One half of a dredger's auger carries silt from the hood's end toward the middle. Its screw blade is made of three equal pieces in a row, 180 pieces a year. Design the piece.

- The blade stands on a stainless tube of 55 and covers 186 of its length.
- It may sweep 180 diameter; a grate stands 3 outside that.
- Seen from the hood's end toward the middle, the auger turns clockwise, at up to 200 r/min.
- This half must be able to move 30 m³/h.
- Peak torque is 215 N·m, taken as shared by six such pieces in the whole auger.
- Abrasive silt, now and then a stone. The pieces are welded to the tube and to each other.

To push silt away from the viewer while turning clockwise, the blade must be a left-hand screw.

Each piece covers 62 of the tube. As a full turn it would sweep only 17 m³/h. As half a turn the pitch is 124, and 0.0231 m² × 0.124 m × 200 / min gives 34 m³/h swept.

That holds only for a blade that is full, with no silt turning along with it or slipping back past its rim. The 30 m³/h takes 88% of it, so the need is not yet shown to be met. A trial auger must move 30 m³/h in silt before the dies are made. If it falls short, each piece must become a third of a turn, at a pitch of 186, which sweeps 51 m³/h.

Half a ring also nests well on a sheet. It is cut by laser from 5 mm stainless 304, pressed to the pitch between two helical dies, and tumbled. The outer radius is 90. The inner one is 27.7, 0.2 off the tube, and the piece stops 0.4° short of the half turn as a root for the butt welds.

A sixth of the torque pushes with about 1.8 kN along the auger. At 37 from the root, that bends 107 mm of weld line to about 150 MPa. A stone jammed at one rim can still bend the blade.

CAD program (FreeCAD, mm):

```python
"""Left-hand flight."""

import math
import FreeCAD as App
import Part
from FreeCAD import Vector

SIDES = (-1, 1)
AUGER_D = 180
AUGER_TUBE = 55
FLIGHT_T = 5
FLIGHT_PITCH = 124
FLIGHT_ROOT, FLIGHT_GAP = AUGER_TUBE / 2 + 0.2, 0.4  # the gap, in degrees, is the root of the butt welds


def flight_half_depth(r):
    """Half the sheet's thickness, measured along the auger at radius r."""
    return FLIGHT_T / 2 * math.hypot(1, FLIGHT_PITCH / (2 * math.pi * r))


def helical(section, left, start, angle):
    """A section in the XZ plane, screwed along z by the flights' pitch."""
    path = Part.makeHelix(FLIGHT_PITCH, FLIGHT_PITCH * angle / 360, AUGER_D / 4, 0, left)
    solid = Part.Wire(path.Edges).makePipeShell([section], True, True)
    turned = solid.rotated(Vector(0, 0, 0), Vector(0, 0, 1), -start if left else start)
    return turned.translated(Vector(0, 0, FLIGHT_PITCH * start / 360))


left = True

radii = (FLIGHT_ROOT, 42, AUGER_D / 2)
edges = []
for s in SIDES:
    spline = Part.BSplineCurve()
    spline.interpolate([Vector(r, 0, s * flight_half_depth(r)) for r in radii])
    edges.append(spline.toShape())
for r in radii[::2]:
    edges.append(Part.makeLine(Vector(r, 0, -flight_half_depth(r)), Vector(r, 0, flight_half_depth(r))))
section = Part.Wire(Part.sortEdges(edges)[0])
blade = helical(section, left, FLIGHT_GAP / 2, 180 - FLIGHT_GAP)

result = blade
Part.show(result)
```
